The rear half of a toy robot's head. Heights are from the torso's top, depths from the seam with the front half.

- The front half's rim: neck 30 mm across up to 12 mm high, skull 53 mm across at 45 mm, ears out to 35.5 mm each side, horns up to 60 mm.
- Its two screw bosses, 4.6 mm across, stand on the centre line at 17 and 46 mm. They end 8 and 7 mm in front of the seam and take 2.3 × 8 mm screws from behind.
- The torso's top is 1.6 mm thick, with a hexagonal hole of 12.12 mm corner radius, corners to the sides. Its halves close round the neck; the head must not turn or pull out.
- A 5 mm lamp with a 5.8 mm flange faces forward at 32 mm, its base 3 mm in front of the seam. Its leads go down the neck.
- The visor's two rear pegs must be backed where they end: 9.4 mm in front of the seam, 13 mm either side, 33 mm high.
- Must survive 850 mm drops. 100,000 a year.

Everything here can face the seam, so one straight pull makes the piece: injection-moulded ABS, tough enough to be dropped, with 1.5 mm walls. The skull's edges are rounded by 6 mm.

Two screw tubes, 7 mm across at their tips, reach past the seam to the front bosses. Each has a 1 mm deep socket that centres its boss, and a well that hides the screw's head.

The half neck has a hexagonal waist of 12 mm corner radius, which keys it in the torso. A flange 29 mm across lies under the torso's top and stops a pull. The bore through the waist is about 17.8 mm wide, ample for two leads.

A post centres the lamp's flange in a pocket 6 mm across and 1 mm deep. The flange is loose in it by 0.2 mm, so the lamp must be glued in; a slot through the post lets the leads out sideways. Two more posts end 0.05 mm short of the visor, so it is trapped without glue. Three shallow lines on each side, 0.5 mm deep, finish the back.

The model, in FreeCAD:

```python
"""Helmet back: z up from the robot's floor, with the torso's top at 290; the seam is at y = 0, the back toward +y."""

import FreeCAD as App
import Part
from FreeCAD import Vector
from math import atan2, cos, degrees, hypot, pi, radians, sin, tan

LIMB_WALL = 1.5  # the helmet's walls
RIB_DRAFT = 0.55
CORNER, ROOT = 0.8, 0.4  # inside radii: where walls meet, and at the roots of ribs
LINE_W, LINE_DEPTH = 0.8, 0.5  # panel lines
FAR = 52  # beyond every skin
CLEAR_D, WELL_D = 2.6, 4.8
BOSS_D, TUBE_D, SPIGOT, WELL_FLOOR = 4.6, 7, 1, 1.6
TORSO_TOP = 290
NECK_KEY, NECK_FLANGE_D, NECK_FLANGE = 12, 29, (286, 287.9)  # the hexagon's corner radius
LED_FLANGE_D = 5.8
LAMP_POST_D = 8
SKULL_RIM = [(11, 349, 0), (22, 346, 0), (26.5, 335, 0), (26, 317, 0), (22.5, 304, 0), (14, 296, 0)]
SKULL_BACK = [(10, 348.3, 11), (20, 345, 10), (9, 339, 24), (20, 334, 20), (24.5, 333, 10), (9, 316, 25), (20, 317, 20), (24.5, 318, 10),
    (20.5, 305, 12), (10, 299, 17)]
SKULL_EDGE = 6
NECK_D, NECK_TOP = 30, 302
HORN = [(7, 340, 0), (11, 332, 0), (27, 336, 0), (16.5, 350, 0), (22, 349.5, 0), (17.5, 349.5, 7), (20.5, 349, 7), (9, 341, 17.5), (12.5, 334.5, 21),
    (20.5, 339, 16)]
EAR = [(15, 316, 0), (15, 339, 0), (29, 339, 0), (33.5, 331, 0), (33, 320, 0), (29, 316, 0), (23, 336, 13), (27, 335.5, 12), (31, 328, 9),
    (30.5, 318, 6), (23, 318, 10), (16, 336, 13), (16, 318, 10)]
EAR_FIN = [(28, 322, 0), (28, 341.5, 0), (30.5, 341.5, 0), (35.5, 329, 0), (35, 323, 0), (28.5, 340.5, 3.5), (30, 340.5, 3.5), (34.5, 328.5, 4),
    (34, 324, 4), (28.5, 324, 4)]
JAW_STUD = [(21, 306.5, 0), (26, 307.5, 0), (27.5, 310.5, 0), (26, 314, 0), (21, 315, 0), (22, 308, 6), (25.5, 308.5, 5), (26.5, 310.5, 5),
    (25.5, 313, 5), (22, 314, 6)]
EAR_NOTCH = (33.7, 40, 325.3, 326.8)
VISOR_PEG, VISOR_PEG_END = (13, 323), 9.4
HELMET_SCREWS = [(0, 336, 8), (0, 307, 9)]
EYE_LED_Z, EYE_LED = 322, 3  # its height and the depth of its flange
HELMET_BACK_LINES = [[(5, 312), (18, 314)], [(5, 320), (18, 321)], [(5, 328), (18, 328)]]


class Side:
    """One side of a parting plane: u and v lie in the plane, w is the height along the mould's pull."""

    def __init__(self, u, v, w):
        self.u, self.v, self.w = (Vector(*a) for a in (u, v, w))

    def __call__(self, u, v, w=0.0):
        return self.u * u + self.v * v + self.w * w


BACK = Side((1, 0, 0), (0, 0, 1), (0, 1, 0))
UP = Side((1, 0, 0), (0, 1, 0), (0, 0, 1))


def flipped(points):
    return [(-u, *rest) for u, *rest in points]


def whole(points):
    """A symmetric outline from its half."""
    return [*points, *flipped([p for p in points if p[0]])[::-1]]


def pair(*outlines):
    """Each outline and its mirror image."""
    return [points for half in outlines for points in (half, flipped(half))]


def box(u0, u1, v0, v1):
    return [(u0, v0), (u1, v0), (u1, v1), (u0, v1)]


def ring_of(u, v, radius, count):
    return [(u + radius * cos(a), v + radius * sin(a)) for a in (radians(360 * k / count) for k in range(count))]


def triples(items):
    """Every choice of three items."""
    n = len(items)
    return [(items[i], items[j], items[k]) for i in range(n) for j in range(i + 1, n) for k in range(j + 1, n)]


def grown(outline, by):
    """The outline with every side moved outward."""
    points = [Vector(p[0], p[1], 0) for p in outline]
    turn = 1 if sum(a.cross(b).z for a, b in zip(points, points[1:] + points[:1])) > 0 else -1
    normals = [(b - a).normalize().cross(Vector(0, 0, turn)) for a, b in zip(points, points[1:] + points[:1])]
    moved = [p + (m + n) * (by / (1 + m.dot(n))) for p, m, n in zip(points, normals[-1:] + normals, normals)]
    return [(p.x, p.y) for p in moved]


def stroke(line, width=LINE_W):
    """The outline of a line drawn with a flat pen."""
    points = [Vector(u, v, 0) for u, v in line]
    normals = [(b - a).normalize().cross(Vector(0, 0, 1)) for a, b in zip(points, points[1:])]
    across = [(m + n) * (width / 2 / (1 + m.dot(n))) for m, n in zip(normals[:1] + normals, normals + normals[-1:])]
    rim = [p + a for p, a in zip(points, across)] + [p - a for p, a in zip(points, across)][::-1]
    return [(p.x, p.y) for p in rim]


def polygon(points):
    return Part.Face(Part.makePolygon([*points, points[0]]))


def facet(points, normal):
    """The convex face over points that lie in one plane, in any order."""
    centre = sum(points, Vector()) * (1 / len(points))
    x = (points[0] - centre).normalize()
    y = normal.cross(x)
    return polygon(sorted(points, key=lambda p: atan2((p - centre).dot(y), (p - centre).dot(x))))


def prism(side, outline, w0, w1, draft=RIB_DRAFT):
    """An outline at w0 drawn out to w1, growing by the draft on its way."""
    near = [side(*p, w0) for p in outline]
    far = [side(*p, w1) for p in grown(outline, abs(w1 - w0) * tan(radians(draft)))]
    walls = [[near[k - 1], near[k], far[k], far[k - 1]] for k in range(len(near))]
    return Part.Solid(Part.Shell([polygon(loop) for loop in (near, far, *walls)]))


def post(side, at, d, w0, w1):
    """A round of diameter d at w0 drawn out to w1, growing by the draft on its way."""
    return Part.makeCone(d / 2, d / 2 + (w1 - w0) * tan(radians(RIB_DRAFT)), w1 - w0, side(*at, w0), side.w)


def turned(start, way, profile, seam):
    """A profile of (length, radius) revolved about the line that leaves start along way."""
    rim = [(profile[0][0], 0), *profile, (profile[-1][0], 0)]
    return polygon([start + way * s + seam * r for s, r in rim]).revolve(start, way, 360)


def disc(side, at, profile):
    """A round boss or hole along the pull, from a profile of (height, radius)."""
    return turned(side(*at), side.w, profile, side.u)


def hull(points):
    """The faces of the convex hull, largest first, as (area, normal, corners)."""
    faces = []
    for a, b, c in triples(points):
        normal = (b - a).cross(c - a)
        if normal.Length < 1e-6:
            continue
        normal.normalize()
        heights = [normal.dot(p - a) for p in points]
        if max(heights) > 1e-7:
            if min(heights) < -1e-7:
                continue
            normal = normal * -1
        corners = [p for p, height in zip(points, heights) if abs(height) < 1e-7]
        if all(corners != old for _, _, old in faces):
            faces.append((facet(corners, normal).Area, normal, corners))
    return sorted(faces, key=lambda f: -f[0])


def block(side, corners, edge=0.0, inset=0.0):
    """A faceted armour block over corners (u, v, w), its edges rounded; with inset, the room inside it.
    It runs on past the parting plane, where the finished half is cut off."""
    facets = []
    for _, normal, loop in hull([side(*c) for c in corners]):
        on_rim = sum(p.dot(side.w) < 0.01 for p in loop) > 1
        if normal.dot(side.w) > -0.999 and all(degrees(normal.getAngle(n)) > (0.1 if on_rim else 5) for n, _ in facets):
            facets.append((normal, normal.dot(loop[0]) - max(edge, inset)))
    facets.append((side.w * -1, 0.5 + inset))
    points = []
    for (a, p), (b, q), (c, r) in triples(facets):
        volume = a.dot(b.cross(c))
        if abs(volume) > 1e-9:
            point = (b.cross(c) * p + c.cross(a) * q + a.cross(b) * r) * (1 / volume)
            if all(n.dot(point) < reach + 1e-7 for n, reach in facets) and all((point - old).Length > 1e-5 for old in points):
                points.append(point)
    faces = []
    for normal, reach in facets:
        loop = [p for p in points if abs(normal.dot(p) - reach) < 1e-6]
        if len(loop) > 2:
            faces.append(facet(loop, normal))
    core = Part.Solid(Part.Shell(faces))
    return core.makeOffsetShape(edge - inset, 1e-4, inter=True) if edge > inset else core


def armour(side, corners, edge, inset=0.0):
    """A block with rounded edges; with inset, the room inside it, whose corners are rounded too."""
    return block(side, corners, max(edge, inset + CORNER) if inset else edge, inset)


def scribed(skin, side, outlines, depth=LINE_DEPTH, above=3):
    """What panel lines and shallow panels take out of a skin: they follow its surface at an even depth."""
    lowered = skin.translated(side.w * -depth)
    return [prism(side, outline, above, FAR, 0).cut(lowered) for outline in outlines]


def shell(side, skin, rooms, inside, screws):
    """A half shell: the skin cut off at the parting and hollowed by the rooms, with bosses and ribs left standing in them.
    The screws' tubes are rounded at their roots."""
    stock = skin.fuse(prism(side, box(-400, 400, -400, 400), -0.2, -30, 0))
    hollow = prism(side, box(-410, 410, -410, 410), 0, -31, 0).multiFuse(rooms)
    hollow = hollow.cut(inside)
    for u, v, meet in screws:
        hollow = hollow.cut(tube(side, u, v, meet))
        # the seam between the tube and the wall, above the parting
        roots = [e for e in hollow.Edges if e.BoundBox.YMin > 0
            and all(hypot(p.X - u, p.Z - v) < TUBE_D / 2 + 0.5 for p in e.Vertexes)]
        hollow = hollow.makeFillet(ROOT, roots)
    return stock.cut(hollow)


def tube(side, u, v, meet):
    return post(side, (u, v), TUBE_D, -meet, FAR)


def well(side, u, v, meet):
    """The bore of a tube: a socket for the boss, the clearance hole and the well for the screw's head."""
    socket, floor, seat = BOSS_D / 2 + 0.12, SPIGOT - meet, SPIGOT + WELL_FLOOR - meet
    mouth = WELL_D / 2 + (FAR - seat) * tan(radians(RIB_DRAFT))
    return disc(side, (u, v), [(-meet - 0.3, socket + 0.4), (0.3 - meet, socket), (floor, socket), (floor, CLEAR_D / 2), (seat, CLEAR_D / 2),
        (seat, WELL_D / 2), (FAR, mouth)])


def skull(side, inset=0.0):
    return block(side, whole([*SKULL_RIM, *SKULL_BACK]), SKULL_EDGE, inset)


def helmet_blocks(side, inset=0.0):
    horns = pair([(x, z, depth * 0.8) for x, z, depth in HORN])
    return [skull(side, inset), *(armour(side, corners, 0, inset) for corners in pair(EAR)), *(armour(side, corners, 0.8, inset) for corners in horns)]


def neck(side):
    """It stands on the torso; its hexagon keys it, and its flange lies under the torso's top."""
    low, high = NECK_FLANGE
    column = [(TORSO_TOP + 0.05, 8), (TORSO_TOP + 0.25, NECK_D / 2), (NECK_TOP, NECK_D / 2)]
    flange = [(low, 6), (low + 0.2, NECK_FLANGE_D / 2), (high, NECK_FLANGE_D / 2), (high + 0.2, 8)]
    return [*(turned(Vector(), UP.w, profile, side.w * -1) for profile in (column, flange)),
        prism(UP, ring_of(0, 0, NECK_KEY, 6), low + 0.5, TORSO_TOP + 1, 0)]


def neck_bore(side):
    narrow, wide = NECK_KEY * cos(pi / 6) - LIMB_WALL, NECK_D / 2 - LIMB_WALL
    return turned(Vector(), UP.w, [(NECK_FLANGE[0] - 1, narrow), (TORSO_TOP + LIMB_WALL, narrow), (TORSO_TOP + LIMB_WALL + 0.3, wide),
        (NECK_TOP, wide), (NECK_TOP + 4, narrow)], side.w * -1)


def helmet_half(side, lines, inside):
    first, *others = [*helmet_blocks(side), *neck(side)]
    skin = first.multiFuse(others)
    skin = skin.multiFuse([block(side, corners) for corners in pair(EAR_FIN, JAW_STUD)])
    skin = skin.cut([*scribed(skin, side, lines), *(prism(side, notch, -2, 10) for notch in pair(box(*EAR_NOTCH)))])
    return shell(side, skin, [*helmet_blocks(side, LIMB_WALL), neck_bore(side)], inside, HELMET_SCREWS)


at = (0, EYE_LED_Z)
socket = disc(BACK, at, [(-EYE_LED - 2, LED_FLANGE_D / 2 + 0.1), (-EYE_LED, LED_FLANGE_D / 2 + 0.1), (-EYE_LED, 2.4), (FAR + 1, 1.8)])
wire_slot = prism(BACK, box(-6, 6, EYE_LED_Z - 1.3, EYE_LED_Z + 1.3), 6, -EYE_LED - 2)
lamp_post = post(BACK, at, LAMP_POST_D, -EYE_LED - 1, FAR).cut([socket, wire_slot])
visor_posts = [post(BACK, peg, 3.4, 0.05 - VISOR_PEG_END, FAR) for peg in whole([VISOR_PEG])]
helmet = helmet_half(BACK, pair(*map(stroke, HELMET_BACK_LINES)), [lamp_post, *visor_posts])
helmet = helmet.cut([well(BACK, *screw) for screw in HELMET_SCREWS])

result = helmet.removeSplitter()
Part.show(result)
```
